- Drives a toy quadcopter's rotor from a small brushed motor.
- Motor shaft: 1.2 mm, knurled. Measured from the deck above the motor, it ends at 3.8 mm.
- Mating gear: acetal, 53 teeth, module 0.4, 20° pressure angle, profile shift −0.25, teeth from 1.0 to 3.4 mm above the deck, at 12.4 mm centres.
- The lid's underside is 5.1 mm above the deck.
- Torque up to 1.8 mN m; speed up to 41,000 rpm.
- It runs dry and warm, and has to be quiet for the motor's life.
- 400,000 a year, pressed on by hand tools with no adjustment.

The centres settle the tooth count: 2 × 12.4 / 0.4 = 62 teeth in all, less 53, leaves 9. So few teeth are undercut at the root. A shift of +0.25, the opposite of the gear's, reduces that and keeps the centres.

Nylon 6 runs quietly against acetal, and unlike plastics wear each other less than a pair of the same kind. The tooth force is 1.8 mN m / 1.8 mm = 1.0 N. On a 2.4 mm face, with a form factor of 0.25, that is 1.0 / (2.4 × 0.4 × 0.25) = 4 MPa, which is low even for warm nylon.

The pinion is 3.4 mm long and overlaps the gear by 0.5 mm at each end, so its height on the shaft isn't critical. The bore is 0.03 mm tight on the knurl and has a lead-in at the motor's end. Between bore and tooth root, 0.8 mm of plastic remains.

The part in CadQuery (millimetres):

```python
"""Pinion. The motor's axis is z, and the deck above the motor is at z = 29.4."""

import math
import cadquery as cq

MODULE = 0.4
PINION_TEETH = 9
SHIFT = 0.25
BACKLASH = 0.09
MOTOR_SHAFT = 1.2
PINION_Z = (29.9, 33.3)
PRESS = 0.04


def sin(a):
    return math.sin(math.radians(a))


def cos(a):
    return math.cos(math.radians(a))


def tan(a):
    return math.tan(math.radians(a))


def polar(r, a):
    return r * cos(a), r * sin(a)


def gear_outline(plane, teeth, shift):
    """Involute teeth of 20 degrees, each flank one arc; a tooth points along +x."""
    pitch = MODULE * teeth / 2
    base, tip, root = pitch * cos(20), pitch + MODULE * (1 + shift), pitch - MODULE * (1.25 - shift)

    def involute(r):
        a = math.acos(min(base / r, 1))
        return math.tan(a) - a

    def half(r):
        return math.degrees((MODULE * (math.pi / 2 + 2 * shift * tan(20)) - BACKLASH / 2) / (2 * pitch) + involute(pitch) - involute(r))

    start = max(base, root)
    middle = start + (tip - start) * 0.4
    outline = plane.moveTo(*polar(start, -half(start)))
    for k in range(teeth):
        at, to = 360 * k / teeth, 360 * (k + 1) / teeth
        outline = (
            outline
            .threePointArc(polar(middle, at - half(middle)), polar(tip, at - half(tip)))
            .lineTo(*polar(tip, at + half(tip)))
            .threePointArc(polar(middle, at + half(middle)), polar(start, at + half(start)))
        )
        gap = [polar(r, at + half(r)) for r in sorted({start, root}, reverse=True)] + [polar(r, to - half(r)) for r in sorted({start, root})]
        for point in gap[1:]:
            outline = outline.lineTo(*point)
    return outline.close()


def shaft_bore(d, mouth, end, play=-0.8 * PRESS):
    """A bore with its lead-in; a press fit on a knurl, unless it is given play."""
    r = (d + play) / 2
    return (
        cq.Workplane("XZ")
        .polyline([(0, mouth), (r + 0.25, mouth), (r, mouth + math.copysign(0.3, end - mouth)), (r, end), (0, end)])
        .close()
        .revolve(360, (0, 0, 0), (0, 1, 0))
    )


pinion = (
    gear_outline(cq.Workplane("XY", origin=(0, 0, PINION_Z[0])), PINION_TEETH, SHIFT)
    .extrude(PINION_Z[1] - PINION_Z[0])
    .cut(shaft_bore(MOTOR_SHAFT, *PINION_Z))
)

result = pinion
```
